If the switches fail, a loader's saddle runs into a rubber buffer at the end of its beam, and this part holds that buffer. The buffer is 50 mm across with an M10 stud 20 mm long; its axis lies 42.5 mm above the beam and pushes with up to 20 kN. The beam's top is a steel wall 8 mm thick that can be drilled and tapped. Beside the axis, a rail's seat begins at 35 mm on one side and a rack's seat at 39.5 mm on the other. Two go on each machine, 200 a year.

The push tries to tip the block over its back edge with 20 kN × 42.5 mm = 850 N m. That sets the footprint and the screws. The block is 60 mm wide, inside the 35 mm on either side, and 40 mm deep. Four M8 stand 40 × 22 mm apart; the front pair, 31 mm from the back edge, takes about 12.6 kN each, against a proof load of 21 kN for class 8.8.

Screws in clearance holes should not take the shear, so a 10 mm dowel in a reamed hole under the block does, helped by friction.

At 70 mm high, the block backs the whole face of the buffer, which reaches 67.5 mm. The M10 thread is blind and 23 mm deep.

Mild steel flat bar, sawn to size, needs only drilling, reaming and tapping on the mill. It is zinc plated.

The model, in build123d:

```python
"""X stop. Its buffer points along +y."""

from collections import namedtuple
from build123d import *

def row(count, pitch, middle=0):
    return [middle + (k - (count - 1) / 2) * pitch for k in range(count)]


def grid(xs, ys):
    return [(x, y) for x in xs for y in ys]


def corners(across, along, middle=(0, 0)):
    return grid(row(2, across, middle[0]), row(2, along, middle[1]))


PITCH = {4: 0.7, 5: 0.8, 6: 1, 8: 1.25, 10: 1.5, 12: 1.75}
CLEAR = {4: 4.5, 5: 5.5, 6: 6.6, 8: 9, 12: 14}
LEAD_IN = 0.5
TIGHT = 0.02
Guide = namedtuple("Guide", "rail_w rail_h screw hole bore bore_depth height under width length body across along thread")
GUIDE_20 = Guide(20, 17.5, 5, 6, 9.5, 8.5, 30, 4.6, 44, 77.5, 50.5, 32, 36, 6)  # HGR20 rail, HGH20CA block
SEAT_T = 5
Buffer = namedtuple("Buffer", "d h thread stud")
X_BUFFER = Buffer(50, 50, 10, 20)
STOP_DOWEL, STOP_DOWEL_IN = 10, 16
X_STOP_W, X_STOP_T, X_STOP_H, X_STOP_SCREWS = 60, 40, 70, corners(40, 22)
PLATE_T = 15
X_BUFFER_AT = SEAT_T + GUIDE_20.height + PLATE_T / 2
FROM_BASE = (Align.CENTER, Align.CENTER, Align.MIN)


def top(z):
    return Plane.XY.offset(z)


def spots(plane, points, back=False):
    """Places on a plane, pointing out of it, or out of its back."""
    return [plane.location * Pos(*p) * Rot(180 * back, 0, 0) for p in points]


def drilled(plane, points, d, depth):
    with Locations(*spots(plane, points)):
        Hole(d / 2, depth)


def tapped_blind(plane, points, size, depth):
    drilled(plane, points, size, depth)
    drilled(plane, points, size - PITCH[size], depth + 3 * PITCH[size])


def reamed(plane, points, d, depth, back=False):
    """H7 bores with a lead-in."""
    with Locations(*spots(plane, points, back)):
        CounterSinkHole(d / 2, d / 2 + LEAD_IN, depth, 90)


with BuildPart() as part:
    Box(X_STOP_W, X_STOP_T, X_STOP_H, align=FROM_BASE)
    drilled(top(X_STOP_H), X_STOP_SCREWS, CLEAR[8], X_STOP_H)
    reamed(Plane.XY, [(0, 0)], STOP_DOWEL - TIGHT, STOP_DOWEL_IN + 2, back=True)
    tapped_blind(Plane.XZ.offset(-X_STOP_T / 2), [(0, X_BUFFER_AT)], X_BUFFER.thread, X_BUFFER.stud + 3)

result = part.part
```
